- Holds and shields a draw-wire encoder at the top of a mast; 200 a year.
- Datum: front face of the head beam, truck centreline, axis of a fixed 30 mm axle; x forward, z up.
- M5 threads in the beam at y 138 and 178, z ±28.
- The axle crosses at x 45. Its block fills y 243 to 278, out to x 81 and up to z 36; its foot, 14 deep, reaches z 50.
- Encoder: 86 x 62 x 89 high, 650 g, hung by M4 screws at x 112 and 162, y 233. Its wire runs straight down at x 109, y 228; allow 20 N for its pull.
- The moving carriage stays below z -85.
- Loads stand on the forks in front of the fork heel, which is at x 150, and rise past the hood: at full lift the forks' top is at z -490.
- Dust from above, and vibration.

The encoder must hang in front of an axle that lies between it and the beam. The hood therefore reaches over the axle as a 3 mm DC01 sheet, with its top at z 45. Near the beam it stops at y 240, 3 mm short of the axle's block.

Four bends make the rest. One flange, 60 wide, goes down the beam and takes the M5 screws. Two flanks, 98 and 50 deep, and an end flange shield the encoder and stiffen the sheet. The outer flank is the shallow one, so it clears the press brake's punch.

The load is small. Encoder, wire and the hood's own 0.84 kg give 6.4 N x 114 + 20 N x 109 + 8.2 N x 92 = 3.7 N m at the beam. Over the 60 x 3 mm flange, that is 41 MPa.

The underside stays open, so the wire runs free and the encoder goes in from below.

The hood ends at x 150, where the load's space begins. With its screws at x 112 and 162, the encoder would reach x 180 and a hood round it x 185, 30 and 35 mm over that space, and a load more than 437 mm high would strike the hood before full lift. So the encoder is turned a quarter about its wire, and lies within x 83 to 145 and y 157 to 243. Its screw holes are at x 114, y 175 and 225, the inner flank is at y 147, and the end flange stands 2 mm in front of the encoder. The top sheet runs on over that flange, to keep dust off the encoder's front edge.

Flange and encoder stand in front of the M5 screws at y 178. So the flange has two openings for the key, 10 mm wide, at y 178, z ±28, the upper one open at the flange's top edge, and the encoder goes in only after the hood is screwed to the beam. The upper opening's cut also notches the top sheet's front edge, 3 mm deep; the sheet still reaches 2 mm past the encoder there.

The turn also brings the encoder's socket from its back to its outer side, at x 114, y 243, z -35. The wiring's designer is asked to lead the cable there, below the outer flank.

The part in CadQuery (millimetres):

```python
"""Encoder hood. The brief's datum lies at x 353, y 0, z 2180 here."""

import cadquery as cq

SHEET = 3
MAST_X = 353
HOOD_X, HOOD_Y, HOOD_Z = (445, 503), (147, 274), (2127, 2225)  # loads rise past it from x 503 on
HOOD_HOLES = [(y, z) for y in (138, 178) for z in (2152, 2208)]
HOOD_END, HOOD_END_HOLES = 235, [(216, z) for z in (2143, 2199)]  # the flange across its end
WIRE_HOLES = [(467, 175), (467, 225)]
KEY_W, KEY_HOLE, KEY_SLOT = 10, (178, 2152), (178, 2218)  # the beam's screws at y 178 are tightened through these
CLEAR = {2: 2.4, 3: 3.4, 4: 4.5, 5: 5.5, 6: 6.6, 8: 9, 10: 11, 12: 13.5}
BEND_IN, BEND_OUT = SHEET, 2 * SHEET  # bend radii


def side(y):
    """The upright plane along the truck at y, with x and z as its axes; it faces -y."""
    return cq.Workplane("XZ", origin=(0, y, 0))


def cross(x):
    """The upright plane across the truck at x, with y and z as its axes; it faces +x."""
    return cq.Workplane("YZ", origin=(x, 0, 0))


def level(z):
    return cq.Workplane("XY", origin=(0, 0, z))


(x0, x1), (y0, y1), (z0, z1) = HOOD_X, HOOD_Y, HOOD_Z

channel = (
    cross(x0)
    .moveTo(y1, z1 - 50)  # the far flange clears the brake's punch
    .vLineTo(z1 - BEND_OUT)
    .tangentArcPoint((-BEND_OUT, BEND_OUT))
    .hLineTo(y0 + BEND_OUT)
    .tangentArcPoint((-BEND_OUT, -BEND_OUT))
    .vLineTo(z0)
    .hLineTo(y0 + SHEET)
    .vLineTo(z1 - SHEET - BEND_IN)
    .tangentArcPoint((BEND_IN, BEND_IN))
    .hLineTo(y1 - SHEET - BEND_IN)
    .tangentArcPoint((BEND_IN, -BEND_IN))
    .vLineTo(z1 - 50)
    .close()
    .extrude(x1 - x0 - 2 * SHEET)
)

end_flange = (
    level(z0)
    .moveTo(x1 - 12, y0)
    .hLineTo(x1 - BEND_OUT)
    .tangentArcPoint((BEND_OUT, BEND_OUT))
    .vLineTo(HOOD_END)
    .hLineTo(x1 - SHEET)
    .vLineTo(y0 + SHEET + BEND_IN)
    .tangentArcPoint((-BEND_IN, -BEND_IN))
    .hLineTo(x1 - 12)
    .close()
    .extrude(z1 - z0 - 12)
)

mast_flange = (
    side(188)
    .moveTo(MAST_X + 12, z1)
    .hLineTo(MAST_X + BEND_OUT)
    .tangentArcPoint((-BEND_OUT, -BEND_OUT))
    .vLineTo(2142)
    .hLineTo(MAST_X + SHEET)
    .vLineTo(z1 - SHEET - BEND_IN)
    .tangentArcPoint((BEND_IN, BEND_IN))
    .hLineTo(MAST_X + 12)
    .close()
    .extrude(60)
)

top = (
    level(z1)
    .polyline([(MAST_X + 12, 128), (390, 128), (x0 - 9, y0 + 9), (x1, y0 + 9), (x1, y1 - 9), (x0 - 12, y1 - 9), (x0 - 12, 240), (MAST_X + 12, 240)])
    .close()
    .extrude(-SHEET)
)

mast_holes = cross(MAST_X).pushPoints(HOOD_HOLES).circle(CLEAR[5] / 2).extrude(SHEET)
wire_holes = level(z1).pushPoints(WIRE_HOLES).circle(CLEAR[4] / 2).extrude(-SHEET)
end_holes = cross(x1).pushPoints(HOOD_END_HOLES).circle(CLEAR[4] / 2).extrude(-SHEET)
key_hole = cross(x1).pushPoints([KEY_HOLE]).circle(KEY_W / 2).extrude(-SHEET)
# open at the flange's top edge; also notches the top sheet's edge
key_slot = cross(x1).pushPoints([KEY_SLOT]).slot2D(30, KEY_W, 90).extrude(-SHEET)

result = (
    channel.union(end_flange)
    .union(mast_flange)
    .union(top)
    .cut(mast_holes)
    .cut(wire_holes)
    .cut(end_holes)
    .cut(key_hole)
    .cut(key_slot)
)
```
